People guide this robot by hand and press five keys on its wrist, often with gloves. The pad covers the switches, passes each press on and keeps dust and splashes out.

Heights are from the top of the circuit board. Five switches, 2.5 mm high, sit at the centre and on a 28 mm circle at 0, 90, 180 and 270°; they need about 4 N. The cap above has its underside at 4.5 and its face at 7.5, with a round opening of 43 mm at the face and 43.2 mm at the underside. The cap is screwed to the board by 5 mm bosses on a 54 mm circle, one of them at 67.5°. The pad must not turn, and a sleeve brushing over the face must not work a key. 1,000 a year.

One sheet of silicone can be both seal and spring, so the pad is a single compression moulding without hinges or loose caps.

Its rim stands on the board and reaches under the cap out to 46 mm. The rim is moulded 0.7 mm too tall, and tightening the cap squeezes it into a seal all round. The visible face is 43 mm across at its foot, tapers with the opening, and ends 0.3 mm below the cap's face, so a brushing sleeve slides over it. The air under the pad needs a way out: the rim shuts in nearly 6 cm³, and 30 K of warming swells it by a tenth, which without a vent lifts the middle of the soft face by about 1.3 mm, 1 mm above the cap's face. So the circuit board's designer is asked for a 1 mm vent hole inside the rim, at 225° on the switches' 28 mm circle, midway between two of them. The space behind the board is closed too. It is the inside of the whole arm, and its air, about 6 litres, also warms and would lift the face further. So the cap's designer is asked for a 3 mm hole from that space to the outside, beside the pad at 0° and 29 mm from the centre, widened to 6 mm in the inner 1 mm of the wall, with a splash-proof vent membrane 9 mm across stuck behind it. If the arm warms by 30 K in an hour, 0.6 litres must leave, 10 ml a minute. The membrane must pass that at 100 Pa, which lifts the face by only about 0.1 mm. The pad keeps clear of both holes, and its face stays below the cap's only if both are made. The model still lacks both holes and the membrane.

The face is a 2 mm web. Under each key a nub of 5.4 mm reaches down to 0.4 mm above its switch, so squeezing the rim presses nothing. On top, an 8 mm dimple, 0.4 mm deep, lets a gloved finger find each key. A fork 2 mm thick straddles the boss at 67.5° and stops the pad from turning.

CAD program (build123d, mm):

```python
"""Key pad. Squeezed between key board and cap; a nub under each key reaches down to its switch."""

import math
from collections import namedtuple
from build123d import *

Bolts = namedtuple("Bolts", "d length circle count start")  # screws, pins or pillars, evenly spaced from the angle start
EDGE = 0.5  # lead-in chamfer
BREAK = 0.3  # on small edges
RUN = 0.2  # play of the fork on its boss
DRAFT = 1.5


class SMALL:
    """Sizes of the wrist joint under the cap; the pad uses only cap_z and cap_wall."""

    name = "Small"
    barrel, wall, skirt = 82, 3, 2
    branch_z, branch_x, blend = 61, 55, 3
    cap_seam, cap_z, cap_top, cap_wall, cap_edge = 95, 126, 79, 2, 1
    neck, rebate, band = 80, 5.5, 1.2
    band_grip = 0.8
    socket, spigot, spigot_bore, link_wall = 68, 7, 55, 4
    seam_screws, seam_screw_z = Bolts(2.5, 8, 72.2, 12, 15), 3
    seam_pin = Bolts(2.5, 8, 56, 1, 0)
    branch_bore, branch_floor, window = 70, 29, (18, 69, 92)
    flange_recess, flange_floor, collar = 36, 2.5, 73
    roller = (30, 55, 10, 42.1, 3.8)
    roller_z, pilot, hub_shoulder, cup_room = 7.5, 2.5, (36, 2), 0.8
    output_seal, input_seal, tube_seal = (38, 46, 4), (24, 32, 4), (12, 16, 3)
    case, case_bore, waist, o_ring, cord = 75, 45, (63, 21, 36), 71, 1.5
    gear_size, teeth, spline, boss, cup_bore = 17, 43.2, (60, 6.5), (27.2, 3.6), 14  # strain wave cup set 17-100
    gear_length, gear_hub, gear_play = 32.5, 4.6, 0.03
    tube, tube_bore = 12, 10
    bearing, tube_bearing, bearing_boss = (25, 32, 4), (12, 18, 4), 35.5
    plate, nose, shaft_bore, shaft_collar = 4, 0, 13, (29, 1)
    stator, stack, winding, stator_bore, rotor_bore, stator_rim = 50, 14, 4, 35, 26, 1.6
    carrier, carrier_flange, ledge, rear_seat = 61, 9, 6, 3.5
    brake, disc, square, shaft_end = (44, 12), 34, 22, 21
    encoder, board, board_hole = 30, 60.5, 14
    flange_screws = Bolts(4, 20, 21, 6, 30)
    clamp_screws = Bolts(2.5, 10, 65, 8, 22.5)
    cup_screws = Bolts(3, 10, 20, 6, 0)
    ledge_screws = Bolts(3, 25, 68, 8, 0)
    spline_screws = Bolts(3, 16, 54, 12, 15)
    carrier_screws = Bolts(2.5, 12, ledge_screws.circle, 2, 67.5)
    guide_pins, guide_depth = Bolts(3, 30, ledge_screws.circle, 2, 157.5), 8
    cam_screws = Bolts(2, 8, 20, 6, 0)
    brake_screws = Bolts(2, 16, 39.5, 3, 0)
    low_pillars = Bolts(2.5, 20, 54, 4, 45)
    high_pillars = low_pillars._replace(length=6)
    board_screws = low_pillars._replace(length=6)
    cap_screws = Bolts(2.5, 6, 68, 4, 22.5)
    cap_pillars = cap_screws._replace(length=55)
    lead_r, lead_root_r, lead_notch_r, lead, wire, bend = 24.5, 22.5, 18.5, 2.8, 2, 10
    socket_size, side_plug_x, drop_x = (7, 7.5, 5.5), 18, 36
    rated, peak, speed = 24, 54, 223


STEP = 1  # with EDGE, how far the fork reaches past the boss's middle
KEY_CAP_RISE = 4
KEY_GUTTER = [(37.8, 0), (37, -1), (27, -1), (26.3, 0)]
KEY_PAD = 43
KEY_PAD_SUNK = 0.3  # below the cap's face, so that a brush works no key
KEY_CIRCLE, KEY_DIMPLE = 28, 8
KEY_BOARD_DEPTH = 7.5
KEY_BOARD_SCREWS = Bolts(2.2, 6.5, 54, 4, 67.5)
KEY_BOSS = 5
KEY_PAD_SQUEEZE, KEY_PLAY = 0.7, 0.4  # of the pad's rim, and between nub and switch
KEY_EAR = (10, 2)  # width and thickness of the fork that clocks the pad
KEY_SWITCH, KEY_NUB = 2.5, 5.4  # height of a tact switch, and the nub that presses it


def broken(corners):
    """An outline of (r, z) or (r, z, chamfer) with its chamfers drawn."""
    points = []
    for before, here, after in zip(corners[-1:] + corners, corners, corners[1:] + corners[:1]):
        if len(here) == 2:
            points.append(here)
            continue
        for other in (before, after):
            share = here[2] / math.dist(here[:2], other[:2])
            points.append((here[0] + (other[0] - here[0]) * share, here[1] + (other[1] - here[1]) * share))
    return points


def half_section(corners):
    with BuildSketch(Plane.XZ) as sketch:
        with BuildLine():
            Polyline(*broken(corners), close=True)
        make_face()
    return sketch.sketch


def polar(r, angle):
    return r * math.cos(math.radians(angle)), r * math.sin(math.radians(angle))


def angles(bolts):
    return [bolts.start + k * 360 / bolts.count for k in range(bolts.count)]


def spots(bolts):
    return [polar(bolts.circle / 2, a) for a in angles(bolts)]


def lean(height, angle=DRAFT):
    return height * math.tan(math.radians(angle))


DOWN = (Align.CENTER, Align.CENTER, Align.MAX)


def mouths(where, z, facing):
    """Mouths on a face at z that looks up (1) or down (-1)."""
    return [Location((x, y, z), (0 if facing > 0 else 180, 0, 0)) for x, y in (spots(where) if isinstance(where, Bolts) else where)]


KEY_FACE = SMALL.cap_z + KEY_CAP_RISE
KEY_UNDER = KEY_FACE + KEY_GUTTER[1][1] - SMALL.cap_wall
KEY_BOARD_TOP = KEY_FACE - KEY_BOARD_DEPTH
KEYS = [(0, 0), *(polar(KEY_CIRCLE / 2, a) for a in range(0, 360, 90))]

r, under, top, w = KEY_PAD / 2, KEY_UNDER - KEY_BOARD_TOP, KEY_BOARD_DEPTH - KEY_PAD_SUNK, SMALL.cap_wall
with BuildPart() as pad:
    revolve(half_section([(r - 1, 0), (r - EDGE, -KEY_PAD_SQUEEZE), (r + 1, -KEY_PAD_SQUEEZE), (r + 1.7, 0), (r + 1.5, under), (r, under), (r - lean(top - under), top), (0, top), (0, top - w), (r - w, top - w)]), Axis.Z)
    fillet(pad.edges().filter_by(GeomType.CIRCLE).sort_by(Axis.Z)[-1], EDGE)
    with BuildSketch(Plane.XY.rotated((0, 0, KEY_BOARD_SCREWS.start))):
        with Locations((r + EDGE, 0)):
            Rectangle(KEY_BOARD_SCREWS.circle / 2 - r + STEP, KEY_EAR[0], align=(Align.MIN, Align.CENTER))
        with Locations((KEY_BOARD_SCREWS.circle / 2 + KEY_BOSS / 2, 0)):
            SlotCenterToCenter(KEY_BOSS, KEY_BOSS + RUN, mode=Mode.SUBTRACT)
    extrude(amount=KEY_EAR[1])
    with Locations(*mouths(KEYS, top, 1)):
        Cone(KEY_DIMPLE / 2 - 1, KEY_DIMPLE / 2, 0.4, align=DOWN, mode=Mode.SUBTRACT)
    with Locations(*mouths(KEYS, top - w, 1)):
        Cone(KEY_NUB / 2, KEY_NUB / 2 + BREAK, top - w - KEY_SWITCH - KEY_PLAY, align=DOWN)

result = pad.part
```
